Spray operators wearing gloves open and close the filler of a 10 litre drone tank at every refill, and it must not leak crop chemicals in flight. The neck has an outside thread M90 x 3 over its top 19 mm, with a flange 27 mm below its rim; on the rim lies a strainer collar, 79.5 mm across and 2 mm thick, and round that a sponge gasket 80 x 91 x 3 mm. A breather valve with a 6 mm stem goes through the middle of the closure. The yearly need is 120.

HDPE stands the chemicals, and 120 round parts a year are quicker to turn from rod than to tool up for.

The sealing squeeze shouldn't depend on the operator's grip. The flat roof therefore comes down on the 2 mm strainer collar, and the 3 mm sponge is pressed to exactly that height. Tightening harder changes nothing.

Inside the roof, a relief 5 mm deep and 90.6 mm wide grips the gasket's edge, so it stays in the cap when opened, and gives the thread its run-out. Below it the M90 x 3 thread continues to the end of the 27 mm skirt. About 16 mm of it engages, or five turns, and the skirt ends 2 mm above the neck's flange.

The outside is 99 mm, which leaves a wall of 4.5 mm round the thread and a large diameter for a glove to turn. Smooth all round it would fail the operator, because a wet glove slips on HDPE. Twelve flutes are therefore milled lengthwise into the outside with a 10 mm round cutter, 1.4 mm deep. They leave 3.1 mm of wall round the thread and 2.8 mm round the relief, and run out in the roof's 1.5 mm bevel, so its top edge stays whole. The roof is 5 mm thick, with a 6.2 mm hole for the breather.

The part in CadQuery (millimetres):

```python
"""Tank cap, upright. z = 0 is the underside of its roof, 2 mm above the neck's rim when shut."""

import cadquery as cq

FILLER_D = 90
CAP_D = 99
CAP_H = 28
CAP_T = 5
FLUTES, FLUTE_D, FLUTE_DEPTH = 12, 10, 1.4  # grip for a wet glove; shallower than the roof's bevel, in which they run out


def turned(*points):
    """Revolves a half section, given as (diameter, position along the axis)."""
    corners = [(d / 2, s) for d, s in points]
    return cq.Workplane("XZ").polyline(corners).close().revolve(360, (0, 0), (0, 1))


CAP_SKIRT, CAP_RELIEF = CAP_H - CAP_T + 4, 5
CAP_TURNED = [(0, 0), (FILLER_D + 0.6, 0), (FILLER_D + 0.6, -CAP_RELIEF), (FILLER_D, -CAP_RELIEF), (FILLER_D, 1 - CAP_SKIRT), (FILLER_D + 2, -CAP_SKIRT), (CAP_D, -CAP_SKIRT),
              (CAP_D, CAP_T - 1.5), (CAP_D - 3, CAP_T), (0, CAP_T)]

flutes = (
    cq.Workplane("XY", origin=(0, 0, -CAP_SKIRT))
    .polarArray((CAP_D + FLUTE_D) / 2 - FLUTE_DEPTH, 0, 360, FLUTES)
    .circle(FLUTE_D / 2)
    .extrude(CAP_SKIRT + CAP_T)
)

cap = (
    turned(*CAP_TURNED)
    .faces(">Z").workplane(origin=(0, 0, CAP_T))
    .hole(6.2, CAP_T)
    .cut(flutes)
)

result = cap
```
